On the tail of a gimbal motor's aluminium shaft, threaded M12 x 1, a nut has to hold the rear bearing and carry the encoder's magnet. Taking the bearing's outer face as zero: the inner ring is 14.9 mm across, and a fixed boss 26 mm across ends at the same level. The shaft's thread runs from 0.5 to 5 mm, with a 0.6 mm chamfer at its end. The magnet is a two-pole ring, 34 x 20 x 1.5 mm, whose near face belongs at 1 mm, where Hall sensors beside the boss read it. The nut may stand 6 mm high. It holds up to 200 N along the shaft, bearing preload included, and must come off for repairs without gripping its outside. 3,000 are needed each year.

Steel would draw the magnet's field away from the sensors, so the nut is brass. C360 also turns quickly and runs well on an aluminium thread. Nose, magnet seat and thread are cut in one chucking, which keeps the magnet true to the shaft.

The nose is 14.5 mm across and 1 mm long. It presses on the inner ring alone and sets the magnet's near face at 1 mm, clear of the fixed boss. The seat is 19.94 mm for the magnet's 20 mm bore, with room for adhesive, and a 26 mm flange backs the magnet.

At 5 mm the nut has five turns of thread, of which about four engage the shaft's, ample for 200 N. Two 2.1 mm holes on a 17 mm circle take a pin spanner from behind, so nobody has to grip the magnet. Nothing in the nut's shape stops it from shaking loose and freeing the shaft, so its thread is set with medium thread locker, which the spanner can still break. After a repair the thread is cleaned and set afresh.

CAD program (CadQuery, mm):

```python
"""Ring nut. Its nose bears on the rear bearing; it carries the encoder's magnet and takes a pin spanner."""

import cadquery as cq

FLANGE_D = 26
JOURNAL = 12  # M12 x 1 thread, set with medium thread locker
COLLAR_D = 14.5
NUT_L = 5
MAGNET = (34, 20, 1.5)

_, bore, thick = MAGNET

# A half section (radius, z) to revolve about z.
nut = (
    cq.Workplane("XZ")
    .polyline([
        (JOURNAL / 2, 0),
        (COLLAR_D / 2, 0),
        (COLLAR_D / 2, 1),
        (bore / 2 - 0.03, 1),
        (bore / 2 - 0.03, 1 + thick),
        (FLANGE_D / 2, 1 + thick),
        (FLANGE_D / 2, NUT_L),
        (JOURNAL / 2, NUT_L),
    ])
    .close()
    .revolve(360, (0, 0), (0, 1))
    .faces(">Z")
    .workplane(origin=(0, 0, NUT_L))
    .pushPoints([(17 / 2, 0), (-17 / 2, 0)])
    .hole(2.1, 2.5)
)

result = nut
```
